- The thumb lever of a pipette controller has a plastic root inside the housing. This part is the stiff core of the piece that stands out of it, and must come off so that the valve can be removed.
- Distances run outward from the shoulder at the bottom of the root's socket.
- Socket: 3.34 mm bore, mouth at 8.2 mm. Below the shoulder, an M2.5 thread is tapped 7 mm deep in acetal.
- A plastic cap covers the outer end. Its blind bore ends at 20.7 mm, with a rounded bottom. The last 6 mm are 3.12 mm in diameter and must grip; the rest is 3.4 mm.
- Thumb load: 3 N in use and 50 N by mistake, across the axis at 17.5 mm.
- Wet hands, 70% ethanol. 50,000 a year.

Under 50 N the M2.5 stud must not bend alone: 50 × 17.5 = 875 N mm on its 1.95 mm root would be about 1,200 MPa. So the shank is 3.2 mm thick, with only 0.07 mm of play all round in the socket, and soon bears on the socket's mouth. There it sees 50 × (17.5 − 8.2) = 465 N mm, or 145 MPa, which even soft 304 carries, as it yields at about 200 MPa.

The shank is 20.7 mm long and fills the cap's bore. Its outer end is rounded by 0.8 mm to match the bottom and lead into the cap. The 6 mm grip is a press fit of 0.08 mm, helped by a rolled knurl.

The stud is 6 mm long in a 7 mm thread, so the shoulder seats before the stud reaches the end. At this volume, cold heading wins over turning: the blows round the end and extrude the stud from soft wire, with no chips, and the thread is rolled. The wire must not be hard-drawn: the stud's 2.2 mm blank takes away 53% of the section, too much for 304 that is already hard. The blows harden the stud themselves.

The model, in OpenSCAD:

```openscad
// Lever stick. The shoulder lies at y = -10, and outward is toward -y.
// The knurl on the outer 6 mm is not drawn.

$fn = 96;

TIP_Y = -31.5;
STICK_D = 3.2;
STICK_Y = TIP_Y + 0.8;
STICK_R = 0.8;  // rounding of the stick's end
SHOULDER_Y = -10;
STUD_D = 2.5;
STUD_L = 6;

// Revolves an outline of (radius, y) about the y axis
module turned_across(points) {
    rotate([-90, 0, 0])
        rotate_extrude()
            polygon(points);
}

// The tip's core, headed from soft wire. It screws in through the housing's slot, and out again to free the valve
turned_across([
    [0, STICK_Y],
    for (a = [-90 : 3.75 : 0])
        [STICK_D / 2 - STICK_R + STICK_R * cos(a), STICK_Y + STICK_R + STICK_R * sin(a)],
    [STICK_D / 2, SHOULDER_Y],
    [STUD_D / 2, SHOULDER_Y],
    [STUD_D / 2, SHOULDER_Y + STUD_L],
    [0, SHOULDER_Y + STUD_L]
]);
```
